- Upper of two plates that hold six arm sockets in a drone's hub. The other plate lies 40 mm below it.
- Lift bends each arm upward, which pushes about 760 N radially inward on this plate at every socket. Propeller tilt can add an estimated 150 N.
- Datum: hub centre, x toward the first arm.
- Sockets: M4 threads at radii 112 and 136.3, every 60°.
- The battery, 176 × 134 mm, stands through the middle and must not slide. Rubber edging 1.5 mm thick is available to line the opening.
- Battery connector: body 24 × 12 mm at (0, 92), raised from below, with two M3 threads 33 mm apart along x. Its round-ended flange, 48 × 15 mm, lies against the plate's underside.
- One 2 mm cable passes in a grommet for a 10 mm hole, near (-28, 100). The grommet's lips are 14 mm across.
- A latch post stands on top, held by an M3 screw at (0, -112).
- The hub's skin leaves a radius of 155.
- Yearly need: 120. Mass matters.

All the work lies in the plane of the plate, so a flat laser-cut sheet does it. I take 7075-T6 at 1.5 mm. Compression makes buckling the question, and an estimate puts full thrust 3.4 times below it; a test should confirm that.

The outline is a circle of 151 mm radius with flats 290 and 260 mm apart. That leaves 4 mm to the skin. The opening is 180 × 138 mm: the battery, plus 1.5 mm of edging and 0.5 mm of play on each side. The plate therefore stops the battery in all four directions without further brackets. At the opening's corners, rounded by 5 mm, about 40 mm of sheet remains to the rim.

Twelve 4.2 mm holes fit the M4 screws closely. The connector's window is 24.6 × 12.6 mm, and the latch post's hole is tapped M3 in the sheet itself.

The grommet's hole lies at (-30, 100). At (-28, 100) it would be too close to the connector: under the plate, lip and flange would overlap by 0.5 mm. The 2 mm shift leaves 1.2 mm between them.

CAD program (CadQuery, mm):

```python
"""Tie ring. The frame's upper plate, which the arms' lift squeezes"""

import math
import cadquery as cq

ARMS = 6
CLEAR = {2.2: 2.5, 2.5: 2.9, 2.9: 3.2, 3: 3.4, 4: 4.5}  # clearance holes
GROMMET_HOLE = 10


def sin(degrees):
    return math.sin(math.radians(degrees))


def cos(degrees):
    return math.cos(math.radians(degrees))


def round_about(circle, count, start=0):
    """Places spaced evenly on a circle of that diameter."""
    return [(circle / 2 * cos(start + 360 * k / count), circle / 2 * sin(start + 360 * k / count)) for k in range(count)]


CROSS_Y = 118
LOCK_FOOT = (0, -112)
TIE_T = 1.5
FRAME_HOLE = 4.2
FRAME_R = (112, CROSS_Y / sin(360 / ARMS))  # inner and outer screws; four of the outer ones lie at y = ±CROSS_Y
FRAME_SPOTS = [spot for r in FRAME_R for spot in round_about(2 * r, ARMS)]
TIE_R, TIE_FLATS, TIE_PORT = 151, (290, 260), (-30, 100)  # the grommet's lip clears the connector's flange
OPENING_R = 5
BATTERY = (176, 134, 76)
TRIM_WALL = 1.5
BATTERY_PLAY = 0.5
BATTERY_WELL = [side + 2 * (TRIM_WALL + BATTERY_PLAY) for side in BATTERY[:2]]
INLET_Y = 92
INLET = (24, 12)
INLET_SCREWS = 33

flats = cq.Workplane("XY").rect(*TIE_FLATS).extrude(TIE_T)
well = cq.Workplane("XY").rect(*BATTERY_WELL).extrude(TIE_T).edges("|Z").fillet(OPENING_R)
inlet = (
    cq.Workplane("XY")
    .center(0, INLET_Y)
    .rect(INLET[0] + 0.6, INLET[1] + 0.6)
    .extrude(TIE_T)
    .edges("|Z")
    .fillet(1)
)

tie = (
    cq.Workplane("XY")
    .circle(TIE_R)
    .extrude(TIE_T)
    .intersect(flats)
    .cut(well)
    .cut(inlet)
    .faces(">Z")
    .workplane(origin=(0, 0, 0))
    .pushPoints(FRAME_SPOTS)
    .hole(FRAME_HOLE)
    .pushPoints([TIE_PORT])
    .hole(GROMMET_HOLE)
    .pushPoints([(x, y + INLET_Y) for x, y in round_about(INLET_SCREWS, 2)])
    .hole(CLEAR[3])
    .pushPoints([LOCK_FOOT])
    .hole(3)
)

result = tie
```
